A drone's outer wing has thin skins over a tube spar. This rib holds the section 985 mm from the centre line; 80 are needed a year. Here y runs aft and z is from the chord plane.

- Leading edge y 14, trailing edge y 278, skins 0.9 mm. The skins' inner faces lie at +6.6 and -3.6 percent of the chord at 10 percent, +10.2 and -3.6 at 40, +7.8 and -2.4 at 64, and each 0.08 mm farther out, for the bond where the skins meet.
- Spar: 20 mm tube at y 120, z 6.5, bonded.
- A 5 mm round strip lies inside the leading edge.
- A rear spar's front face is 58 mm ahead of the trailing edge.
- Six foam webs, 2 mm thick, cross at y 39, 69, 100, 134, 159 and 191. They run on unbroken under the upper skin.
- Lift to pass from skins to spar: about 36 N at 3 g.
- The pitot probe's lead, 2.5 mm thick, passes through at y 168, z 4.

The rib gathers 36 N from the skins and hands it to the spar through a glued hole. At 36 mm deep, 3 mm birch plywood is ample, and the laser cuts outline, notches and windows in one go.

The outline is taken at the outboard face, where the tapering wing is smaller, and 0.05 mm inside the section that the percentages give, which leaves 0.13 mm for glue at each skin. In front it stops just behind the leading edge's strip, and at the rear it ends just short of the rear spar. The spar's hole is 20.2 mm.

The webs keep a 3 mm bridge of foam over each rib, so the rib has six notches in its top edge, 2.4 mm wide and 3.3 mm deep. The webs drop in from above before the upper skin goes on.

One window of 44 x 14 mm lies ahead of the spar and one of about 75 x 9 mm behind it. Both save weight, and the rear one also passes the lead.

The model, in build123d:

```python
"""Rib 2."""

import math
from bisect import bisect
from build123d import *

GLUE = 0.15  # bond line
PLY = 3
WING_FOIL = [(0, 0, 0), (0.5, 1.3, -1), (2, 2.8, -2), (5, 4.6, -2.9), (10, 6.6, -3.6), (18, 8.6, -4), (28, 9.9, -4), (40, 10.2, -3.6),
             (52, 9.5, -3.1), (64, 7.8, -2.4), (76, 5.3, -1.6), (88, 2.65, -0.8), (100, 0, 0)]
SKIN = 0.9
CHORD_Z, ROOT_LEAD, ROOT_TRAIL = 444, -8, 331
LEAD_SWEEP, TRAIL_SWEEP, DIHEDRAL = 2.1, -5, 0.7
NACELLE_X = 381
PANEL_X = 605
TIP_X = 1500
SPAR_Y = 178
SPAR_Z = 454
SPAR_BORE = 26
ROOT_RIB = 6
METAL_RIB = 4
JOINER_ENDS = (470, 800)
PANEL_SPAR_Y, PANEL_SPAR_Z, PANEL_SPAR_D = 120, 6.5, 20  # the tube spar that this rib is bonded on
RIB_XS, RIB_THICKNESSES = (790, 985, 1170, 1350), (METAL_RIB, PLY, PLY, PLY)
PANEL_START = ROOT_RIB + 0.6
WEB, WEB_BRIDGE, WEB_ROOT, WEB_TIP = 2, 3, PANEL_X + PANEL_START + METAL_RIB + 0.2, TIP_X - 7.5
WEBS = [(WEB_ROOT, 28, WEB_TIP, 54), (WEB_ROOT, 62, WEB_TIP, 79), (WEB_ROOT, 98, WEB_TIP, 103), (WEB_ROOT, 134, WEB_TIP, 134), (WEB_ROOT, 161, WEB_TIP, 157), (RIB_XS[0] + 2.5, 198, RIB_XS[2] - 2, 184)]
NOSE_STRIP = 5
AILERON_CHORD = 45
REAR_SPAR_Y = 9
REAR_SPAR = 4
C, LOW, HIGH = Align.CENTER, Align.MIN, Align.MAX
CUT = Mode.SUBTRACT


def tan(degrees):
    return math.tan(math.radians(degrees))


def between(rows, where):
    """A table's columns at any value of its first one, on curves that never overshoot the rows."""
    k = min(max(bisect([r[0] for r in rows], where) - 1, 0), len(rows) - 2)
    width = rows[k + 1][0] - rows[k][0]
    t = (where - rows[k][0]) / width

    def slope(i, column):
        near = [(b[column] - a[column]) / (b[0] - a[0]) for a, b in zip(rows[max(i - 1, 0):i + 1], rows[max(i - 1, 0) + 1:i + 2])]
        return 2 * near[0] * near[-1] / (near[0] + near[-1]) if near[0] * near[-1] > 0 else 0

    return [(1 + 2 * t) * (1 - t) ** 2 * rows[k][c] + t * (1 - t) ** 2 * width * slope(k, c) + t * t * (3 - 2 * t) * rows[k + 1][c] + t * t * (t - 1) * width * slope(k + 1, c)
            for c in range(1, len(rows[0]))]


def closed(*parts):
    """A wire through edges and points, joined by straight lines."""
    ends = [(p @ 0, p @ 1) if isinstance(p, Edge) else (Vector(p), Vector(p)) for p in parts]
    edges = []
    for part, (_, end), (start, _) in zip(parts, ends, ends[1:] + ends[:1]):
        edges += [part] * isinstance(part, Edge) + ([Edge.make_line(end, start)] if (end - start).length > 1e-6 else [])
    return Wire(edges)


def curve(points, first, last):
    return Edge.make_spline(points, [first, last], parameters=list(range(len(points))), scale=False)


def foil_sides(table, lead, trail, grow, short=0):
    """Upper and lower side as (y, z), nose to tail: grow outside the skin's inner face, and ending short of the trailing edge."""
    chord, sides = trail - lead - 2 * SKIN, []
    last = 100 - 100 * max(short - SKIN, 0) / chord
    rooted = [(math.sqrt(r[0]), *r[1:]) for r in table]
    stations = [s if s <= 40 else 40 + (s - 40) * (last - 40) / 60 for s, _, _ in table]
    for column, way in ((0, 1), (1, -1)):
        def spot(s):
            return Vector(lead + SKIN + chord * s / 100, chord * between(rooted, math.sqrt(s))[column] / 100)

        along = [Vector(0, way)] + [(spot(s + 0.05) - spot(s - 0.05)).normalized() for s in stations[1:]]
        points = [spot(s) + Vector(-t.Y, t.X) * way * grow for s, t in zip(stations, along)]
        if grow > 0 and not short:
            points[-1] += along[-1] * (trail - points[-1].X)
        sides.append([(p.X, p.Y) for p in points])
    return sides


def foil_edge(x, side, backward=False):
    points = [Vector(x, y, z) for y, z in side]
    nose, tail = Vector(0, 0, points[1].Z - points[0].Z), points[-1] - points[-2]
    return curve(points[::-1], -tail, -nose) if backward else curve(points, nose, tail)


def foil_wire(x, sides):
    return closed(foil_edge(x, sides[0]), foil_edge(x, sides[1], True))


def wing_edges(x):
    out = max(x - NACELLE_X, 0)
    return ROOT_LEAD + out * tan(LEAD_SWEEP), ROOT_TRAIL + out * tan(TRAIL_SWEEP)


def wing_sides(x, grow=SKIN, short=0, lift=0):
    return [[(y, z + lift) for y, z in side] for side in foil_sides(WING_FOIL, *wing_edges(x), grow, short)]


def rib_outline(x, grow, short, lift=0):
    return Plane.YZ.to_local_coords(Face(foil_wire(0, wing_sides(x, grow, short, lift))))


def plate(sketch, plane, thickness):
    with BuildPart() as piece:
        with BuildSketch(plane):
            add(sketch)
        extrude(amount=thickness / 2, both=True)
    return piece.part


def holes(points, diameter):
    with Locations(*points):
        Circle(diameter / 2, mode=CUT)


def windows(*rectangles, radius=8):
    for x, y, width, height in rectangles:
        with Locations((x, y)):
            RectangleRounded(width, height, radius, mode=CUT)


def wing_depth(x, y):
    """Heights of the lower and upper skin's inner faces."""
    return [between(side, y)[0] for side in wing_sides(x, 0)[::-1]]


def rib_windows(x, rim, *spans, lift=0):
    """From and to in y; a rim stays under each skin."""
    for span in spans:
        window = Face(closed(*[(y, lift + wing_depth(x, y)[k] + way * rim) for k, way in ((0, 1), (1, -1)) for y in span[::way]]))
        add(window.fillet_2d(2.5, window.vertices()), mode=CUT)


def web_y(row, x):
    return row[1] + (row[3] - row[1]) * (x - row[0]) / (row[2] - row[0])


def joiner_at(x):
    return SPAR_Y, SPAR_Z - CHORD_Z - (x - PANEL_X) * tan(DIHEDRAL)


index = 1

x, thickness = RIB_XS[index], RIB_THICKNESSES[index]
short = (AILERON_CHORD + REAR_SPAR_Y + REAR_SPAR) / math.cos(math.radians(TRAIL_SWEEP)) + GLUE
lead, trail = wing_edges(x)
with BuildSketch() as outline:
    add(rib_outline(x + thickness / 2, -0.05, short))
    with Locations((lead + SKIN + NOSE_STRIP + 0.5, 0)):
        Rectangle(20, 40, align=(HIGH, C), mode=CUT)
    holes([(PANEL_SPAR_Y, PANEL_SPAR_Z)], PANEL_SPAR_D + 0.2)
    with Locations(*[(y, wing_depth(x, y)[1] - WEB_BRIDGE - 0.3) for y in (web_y(row, x) for row in WEBS if row[0] < x < row[2])]):
        Rectangle(WEB + 0.4, 10, align=(C, LOW), mode=CUT)
    if x < JOINER_ENDS[1]:
        holes([joiner_at(x)], SPAR_BORE + 0.15)
        rib_windows(x, 3, (19, 31), (37, 61), (70, 94), (198, trail - short - 4))
    else:
        windows((78, 4.5, 44, 14), radius=6)
        front, rear = PANEL_SPAR_Y + 17, trail - short - 8
        windows(((front + rear) / 2, 4, rear - front, 9), radius=4)

result = plate(outline.sketch, Plane.YZ, thickness)
```
